A resolver measures a motor's shaft angle. Its stator, 37 across, drops into a seat and must then neither rattle nor turn, because its angle offset is stored once after assembly. Design what holds it down.

Datum: resolver axis, with z = 0 at the floor of two slots in its rear rim. The slots lie at top and bottom, 6.2 wide and 0.8 deep, across a rim that runs from radius 15.5 to 18.5. Four posts, 6.4 across with M3 threads, stand at x ±21.75, y ±10.14. Their tops lie at z -0.4. Standoffs screwed into them carry a circuit board, whose underside is at z 7.4. A power plug reaches in to radius 25.7 at 56° from the x axis. The air is at about 115 °C and the motor vibrates. 5,000 a year.

The posts end 0.4 below the slots, so a flat spring screwed down on them presses on the resolver and takes up height tolerances. It is stamped from 0.8 mm stainless 301 spring strip, which keeps its force at 115 °C, and tumbled to take off the burrs.

The ring is 48 outside and 38.4 inside. It clears the resolver by 0.7 and the power plug by 1.7. Four ears with 3.4 holes sit under the standoffs, so it needs no screws of its own.

Between the ears, the top and bottom arcs are the springs, each 49 mm long and 4.8 wide. Each has a tab 6 wide that reaches in to radius 16.5 and lies in a slot with 0.1 of play on each side, so the slots alone would let the resolver turn 0.3° either way. Within that, friction under the tabs holds it. The force is estimated at 75 N in all, to be tested. At a friction coefficient of 0.1 it holds 75 x 0.1 x 16.5 = 120 N mm, and the resolver's rotor, which doesn't touch the stator, puts next to no torque on it. Taken as a built-in beam, an arc then sees 37.5 x 49 / 8 = 230 N mm, or 450 MPa, well within hard spring strip.

The part in CadQuery (millimetres):

```python
"""Resolver clamp. Screwed flat on the posts; the two arcs between them are springs, each with a tab in a slot of the resolver's rim.

Here z = 0 is the clamp's underside on the posts, which is z -0.4 in the brief."""

import math
import cadquery as cq

POST_R = 24
POST_ANGLE = 25
POSTS = [(sx * POST_R * math.cos(math.radians(POST_ANGLE)), sy * POST_R * math.sin(math.radians(POST_ANGLE))) for sy in (1, -1) for sx in (1, -1)]
CLAMP_OD = 48
CLAMP_ID = 38.4
CLAMP_T = 0.8
CLAMP_EAR = 8
TAB_W, TAB_R = 6, 16.5  # the clamp's two tabs press with 75 N in all
M3_CLEAR = 3.4


def at_ear_root(edge):
    c = edge.Center()
    return abs(math.hypot(c.x, c.y) - CLAMP_OD / 2) < 1e-4 and abs(c.y) > 1


tab_l = CLAMP_ID / 2 - TAB_R + 1
tab_y = TAB_R + tab_l / 2
tabs = cq.Workplane("XY").pushPoints([(0, tab_y), (0, -tab_y)]).rect(TAB_W, tab_l).extrude(CLAMP_T)

clamp = (
    cq.Workplane("XY")
    .circle(CLAMP_OD / 2)
    .extrude(CLAMP_T)
    .union(cq.Workplane("XY").pushPoints(POSTS).circle(CLAMP_EAR / 2).extrude(CLAMP_T))
    .edges("|Z")
    .filter(at_ear_root)
    .fillet(2)
    .faces(">Z")
    .workplane(origin=(0, 0, 0))
    .hole(CLAMP_ID)
    .union(tabs)
    .edges("|Z")
    .filter(lambda e: abs(abs(e.Center().x) - TAB_W / 2) < 1e-4)
    .fillet(0.6)
    .faces(">Z")
    .workplane(origin=(0, 0, 0))
    .pushPoints(POSTS)
    .hole(M3_CLEAR)
)

result = clamp
```
